This is the turning shell of a drone's outrunner motor, 800 a year, running up to 3,300 rpm in rain and dust. Heights count from the motor's mounting face.

It carries a magnet ring of 123 mm outside diameter from 9 to 32 mm, and sits on a 12 mm shaft, on a spacer that ends at 38 mm, under an M10 nut. The coils below reach 33.5 mm, and a fixed lip 126 mm across ends at 7 mm. On top comes a propeller hub with a 20 mm bore, 9 mm deep, seated at 44 mm, on four M4 screws on a 32 mm circle. Torque peaks at 14 N m. The motor turns over 2 kW into lift, and its cooling air must leave at the rim. The M5 screws that hold the motor down, with 8.5 mm heads, lie 33.4 mm from the axis and must be reachable.

Magnets, shaft and hub must run true to each other at 3,300 rpm, so I turn the bell from 6061, inside first, then outside.

It is 128 mm across, which leaves 2.5 mm of wall round the magnets. They are bonded in: 14 N m is 228 N at their rim, spread over almost 8,900 mm², a trifling 0.03 MPa. The skirt starts at 8 mm, 1 mm above the fixed lip. The roof's underside at 38 mm clears the coils by 4.5 mm. In the middle it rises to a boss at 44 mm, which gives the M4 screws 6 mm of thread, and a 20 mm pilot centres the hub.

Twenty vents, cut by a 20 mm keyseat cutter just above the magnets, throw the air out. The ribs between them stay 2.8 mm wide outside and wider inside, and each carries only about 11 N of the torque.

Two 9.5 mm holes in the roof, turned over each screw in succession, let the motor come off whole.

CAD program (build123d, mm):

```python
"""Motor bell. Two holes under the hub are turned over the motor's screws, to take the motor off whole."""

import math
from collections import namedtuple
from build123d import *

Z = Vector(0, 0, 1)
SIDES = (1, -1)  # left, right
PITCH = {3: 0.5, 4: 0.7, 5: 0.8, 6: 1.0}  # ISO metric coarse
LEAD_IN = 0.3
RIVET_NUT_HEAD = 0.5
Bore = namedtuple("Bore", "at along d depth kind", defaults=["drill"])


def polar(r, degrees):
    return r * math.cos(math.radians(degrees)), r * math.sin(math.radians(degrees))


def corners(a, b):
    return [(i * a, j * b) for i in SIDES for j in SIDES]


MOTOR_SCREWS = corners(27.5, 19)
BELL_D, BELL_Z, BELL_ROOF, BELL_BOSS = 128, (8, 42), 38, 44
VENTS, VENT_Z, VENT_CUTTER, VENT_R = 20, (32.5, 38.5), 20, 68.5
MAGNETS, MAGNET_Z = (111, 123), (9, 32)
SHAFT_D = 12
BELL_ACCESS_D = 9.5
PILOT_D, PILOT_TOP = 20, 47
HUB_SCREWS = [polar(16, 45 + 90 * k) for k in range(4)]


def outline(points):
    """A face through (x, y) corners; a third number rounds that corner."""
    edges, last, first = [], None, None
    for k, p in enumerate(points):
        here, before, after = Vector(p[:2]), Vector(points[k - 1][:2]), Vector(points[(k + 1) % len(points)][:2])
        start = end = here
        if len(p) > 2 and p[2]:
            a, b = (before - here).normalized(), (after - here).normalized()
            half = math.acos(a.dot(b)) / 2
            start, end = here + a * p[2] / math.tan(half), here + b * p[2] / math.tan(half)
            edges.append(Edge.make_three_point_arc(start, here + (a + b).normalized() * p[2] * (1 / math.sin(half) - 1), end))
        if last is not None and (start - last).length > 1e-6:
            edges.append(Edge.make_line(last, start))
        first, last = start if first is None else first, end
    if (first - last).length > 1e-6:
        edges.append(Edge.make_line(last, first))
    face = Face(Wire(edges))
    return face if face.normal_at().Z > 0 else -face


def rod(at, along, d, length):
    return Solid.make_cylinder(d / 2, length, Plane(at, z_dir=along))


def drill(bores):
    """Cuts the holes into the part that is being built."""
    for at, along, d, depth, kind in bores:
        at, along = Vector(at), Vector(along).normalized()
        add(rod(at, along, d, depth), mode=Mode.SUBTRACT)
        if kind == "sunk":
            add(Solid.make_cone(d / 2 + RIVET_NUT_HEAD, d / 2, RIVET_NUT_HEAD, Plane(at, z_dir=along)), mode=Mode.SUBTRACT)
        if kind == "ream":
            add(Solid.make_cone(d / 2 + LEAD_IN, d / 2, LEAD_IN, Plane(at, z_dir=along)), mode=Mode.SUBTRACT)
        if kind == "seat":
            add(Solid.make_cone(d / 2, 0, 0.3 * d, Plane(at + along * depth, z_dir=along)), mode=Mode.SUBTRACT)
        if kind == "blind":
            core, deep = d - PITCH[d], depth + 3 * PITCH[d]
            add([rod(at, along, core, deep), Solid.make_cone(core / 2, 0, 0.3 * core, Plane(at + along * deep, z_dir=along))], mode=Mode.SUBTRACT)


def turned(profile):
    """The piece that a (radius, z) profile gives about Z."""
    with BuildPart() as part:
        with BuildSketch(Plane.XZ):
            add(outline(profile))
        revolve(axis=Axis.Z)
    return part.part


BELL_OUTSIDE = [(BELL_D / 2 - 0.5, BELL_Z[0]), (BELL_D / 2, BELL_Z[0] + 0.5), (BELL_D / 2, BELL_Z[1] - 2.5), (BELL_D / 2 - 0.7, BELL_Z[1] - 1.8), (23, BELL_Z[1]), (21, BELL_BOSS),
                (PILOT_D / 2 - 0.02, BELL_BOSS), (PILOT_D / 2 - 0.02, PILOT_TOP - 0.5), (PILOT_D / 2 - 0.5, PILOT_TOP)]
BELL_INSIDE = [(SHAFT_D / 2, PILOT_TOP), (SHAFT_D / 2, BELL_ROOF + 0.5), (SHAFT_D / 2 + 0.5, BELL_ROOF), (60.5, BELL_ROOF), (60.5, MAGNET_Z[1]),
               (MAGNETS[1] / 2 + 0.04, MAGNET_Z[1]), (MAGNETS[1] / 2 + 0.04, BELL_Z[0] + 0.5), (MAGNETS[1] / 2 + 0.5, BELL_Z[0])]
BELL_TAPS = [Bore((x, y, BELL_BOSS), -Z, 4, BELL_BOSS - BELL_ROOF, "tap") for x, y in HUB_SCREWS]
BELL_ACCESS = [Bore((0, s * math.hypot(*MOTOR_SCREWS[0]), BELL_Z[1]), -Z, BELL_ACCESS_D, BELL_Z[1] - BELL_ROOF) for s in SIDES]

with BuildPart() as bell:
    add(turned(BELL_OUTSIDE + BELL_INSIDE))
    with BuildSketch(Plane.XY.offset(VENT_Z[0])):
        with PolarLocations(VENT_R, VENTS):
            Circle(VENT_CUTTER / 2)
    extrude(amount=VENT_Z[1] - VENT_Z[0], mode=Mode.SUBTRACT)
    drill(BELL_TAPS + BELL_ACCESS)

result = bell.part
```
